The thumb of a prosthetic hand swings on a carrier that lies under the palm plate. This part hangs from the plate and supports the carrier's front journal.

Datum: the swing axis at the carrier's shoulder; x forward along the axis, y toward the thumb side, z up to the plate.
- Journal: 13.96 mm across, from x = 0 to 6, in a bought plastic bush 14 x 16 x 6 mm. A 12 mm motor continues forward from it.
- Plate: flat seat at z = 24, in a pocket 0.8 mm deep and 6.05 mm wide, centred on y = -1. The pocket's rear end, at x = 0.2, sets the thumb's end float.
- Plate holes for countersunk M2 screws: x = 2.5 and 7.9, y = -1.
- Two finger motors pass overhead. They leave a gap from y = -4.5 to 2.5, and their undersides are at z = 11.
- Load: 120 N sideways on the journal, from 5 kg on the thumb's tip.
- Sweat and rain. 100 a year.

The room dictates a lollipop: a round eye below the finger motors and a narrow stem between them. It is milled from 6061, outline and bush seat in one set-up so that they agree, and anodised.

The eye is 20 mm across with a 16 mm bore for the bush. That leaves 2 mm of wall and 1 mm below the motors. The stem is 6 mm wide, half a millimetre clear of each motor and a close fit in the plate's pocket, which squares the part.

The thickness is 10 mm, though the bush needs only 6, because the two M2 threads stand 5.4 mm apart along the axis.

The sideways load sets the screws. 120 N acts 24 mm below the seat, and the stem pries about its edge, 3 mm from the screws: 120 × 24 / 3 / 2 = 480 N each, or 232 MPa in M2. Class 10.9, which yields at about 940 MPa, leaves a margin of four for knocks. The threads are 5.7 mm deep.

CAD program (CadQuery, mm):

```python
"""Thumb hanger. The brief's datum lies at x = 41, y = 20, z = -17 here; the axes point the same way."""

import math
import cadquery as cq

FINGER_PITCH = 19
PITCH = {2: 0.4, 2.5: 0.45, 3: 0.5, 4: 0.7}
LEAD_IN = 0.3
PLATE_SEAT = 7
SWING_AXIS = (20, -17)
HANGER_BUSH = (14, 16, 6)
BARREL_REAR = 41
HANGER_X, HANGER_T, HANGER_D, HANGER_STEM = BARREL_REAR + 0.2, 10, 20, 6
HANGER_SCREWS = [(HANGER_X + 2.3, FINGER_PITCH), (HANGER_X + HANGER_T - 2.3, FINGER_PITCH)]
HANGER_TAPPED = 5.7


def tapped(at, size, depth):
    """A blind hole that ends in the point of a 140 degree drill."""
    drill = size - PITCH[size]
    drill_depth = depth + 2 * PITCH[size]
    point = drill / 2 * math.tan(math.radians(20))
    return (
        cq.Workplane("XZ", origin=at)
        .polyline([
            (0, 0),
            (size / 2, 0),
            (size / 2, -depth),
            (drill / 2, -depth),
            (drill / 2, -drill_depth),
            (0, -drill_depth - point),
        ])
        .close()
        .revolve(360, (0, 0), (0, 1))
    )


def hanger_plane():
    return cq.Workplane("YZ", origin=(HANGER_X, 0, 0))


stem = (
    hanger_plane()
    .center(FINGER_PITCH, PLATE_SEAT - 10)
    .rect(HANGER_STEM, 20)
    .extrude(HANGER_T)
)
bush_bore = hanger_plane().moveTo(*SWING_AXIS).circle(HANGER_BUSH[1] / 2).extrude(HANGER_T)

part = (
    hanger_plane()
    .moveTo(*SWING_AXIS)
    .circle(HANGER_D / 2)
    .extrude(HANGER_T)
    .union(stem)
    .edges("|X")
    .edges(cq.selectors.BoxSelector(
        (HANGER_X, 0, SWING_AXIS[1] + 5), (HANGER_X + HANGER_T, 40, 0)
    ))
    .fillet(2.1)
    .cut(bush_bore)
)

# radii on this face, smallest first: stem fillets, bush bore, outside
part = part.faces("<X").edges(cq.selectors.RadiusNthSelector(1)).chamfer(LEAD_IN)

for spot in HANGER_SCREWS:
    part = part.cut(tapped((*spot, PLATE_SEAT), 2, HANGER_TAPPED))

result = part
```
